A drive wheel of the mowing robot turns on this axle, which stands out from the leg. Distances run outward from the leg's back face, in mm.

- The leg has a 40 bore, 16 deep, and a flat face at 16 to seat on.
- Two 6207 bearings (35 × 72 × 17) start at 48 and 122, with a spacer between their inner rings. The rings must be clamped.
- A 50 × 72 × 8 shaft seal runs from 34 to 42.
- The hub's inner end turns at 29, with a 72 bore.
- The wheel's centre plane is at 180.

Laden, the wheel carries 2.95 kN; allow twice that for holes and kerbs. The wheel side sees mud and water. The axle should be replaceable without cutting or welding. 120 a year.

The highest stress is where the 35 mm bearing seat meets its shoulder, at 48. There the moment is 2.95 kN × 132 mm = 389 N m, which is 93 MPa, or 185 at twice the load. The inner corner adds a notch, so I choose 42CrMo4 over plain steel. Left sharp, that corner could start a fatigue crack, so it has a 0.8 mm radius, which the bearing's own 1.1 mm corner clears.

It is turned from bar in two set-ups. A 39.8 mm spigot enters the leg, and a 64 mm flange, 8 thick, seats on its face and ends 5 mm short of the hub. Then comes 50 mm for the seal, up to the shoulder, and 35 mm for the bearings.

Both ends are tapped M16, 30 deep, for a screw and a thick washer. The spigot stops 1 mm short of the leg's back, so that washer pulls on the leg. The outer end likewise stops 1 mm inside the bearing's face, so the other washer clamps the rings. Two screws free the axle. It is zinc plated, with the seats masked.

The part in FreeCAD (millimetres):

```python
"""Stub axle. Z runs outward along it from the robot's centre plane, so the leg's back face is at SIDE_X."""

import FreeCAD as App
import Part
from FreeCAD import Vector
from math import radians, tan

SIDE_X = 490
LEG_T = 6
AXLE_BEARING, AXLE_BEARING_X, AXLE_SEAL = (35, 72, 17), (538, 612), (50, 72, 8)  # 6207-2RS
AXLE_SPIGOT = 40
AXLE_PAD_T = 10
WEB_X = SIDE_X + LEG_T
PITCH = {3: 0.5, 4: 0.7, 5: 0.8, 6: 1, 8: 1.25, 10: 1.5, 12: 1.75, 16: 2, 20: 2.5}


def turned(points):
    """Revolves (radius, z) points about Z; a third number chamfers that corner."""
    corners = []
    for i, p in enumerate(points):
        corner = Vector(p[0], 0, p[1])
        if len(p) > 2:
            for q in (points[i - 1], points[(i + 1) % len(points)]):
                way = Vector(q[0], 0, q[1]) - corner
                way.normalize()
                corners.append(corner + way * p[2])
        else:
            corners.append(corner)
    profile = Part.Face(Part.makePolygon(corners + [corners[0]]))
    return profile.revolve(Vector(0, 0, 0), Vector(0, 0, 1), 360)


def blind_hole(d, mouth, depth):
    """The room of a blind thread on the Z axis, with its drilled end; depth is signed."""
    way, r = depth / abs(depth), (d - PITCH[d]) / 2
    floor = mouth + depth + way * 3 * PITCH[d]
    return turned([(0, mouth), (d / 2, mouth), (d / 2, mouth + depth), (r, mouth + depth), (r, floor), (0, floor + way * r * tan(radians(31)))])


AXLE_END = AXLE_BEARING_X[1] + AXLE_BEARING[2]
AXLE_THREAD = 30


def make_stub_axle():
    collar, seat, spigot = WEB_X + AXLE_PAD_T, AXLE_BEARING[0] / 2, AXLE_SPIGOT / 2 - 0.1
    seal, shoulder = AXLE_SEAL[0] / 2, AXLE_BEARING_X[0]
    part = turned([(0, SIDE_X + 1), (spigot, SIDE_X + 1, 1), (spigot, collar), (32, collar, 0.5), (32, collar + 8, 1), (seal, collar + 8), (seal, shoulder, 2), (seat, shoulder), (seat, AXLE_END - 1, 1), (0, AXLE_END - 1)])
    corner = [
        e for e in part.Edges
        if isinstance(e.Curve, Part.Circle)
        and abs(e.Curve.Radius - seat) < 1e-4
        and abs(e.Curve.Center.z - shoulder) < 1e-4
    ]
    part = part.makeFillet(0.8, corner)  # the most stressed corner; the bearing's own is 1.1
    part = part.cut(blind_hole(16, SIDE_X + 1, AXLE_THREAD))
    part = part.cut(blind_hole(16, AXLE_END - 1, -AXLE_THREAD))
    return part


result = make_stub_axle()
Part.show(result)
```
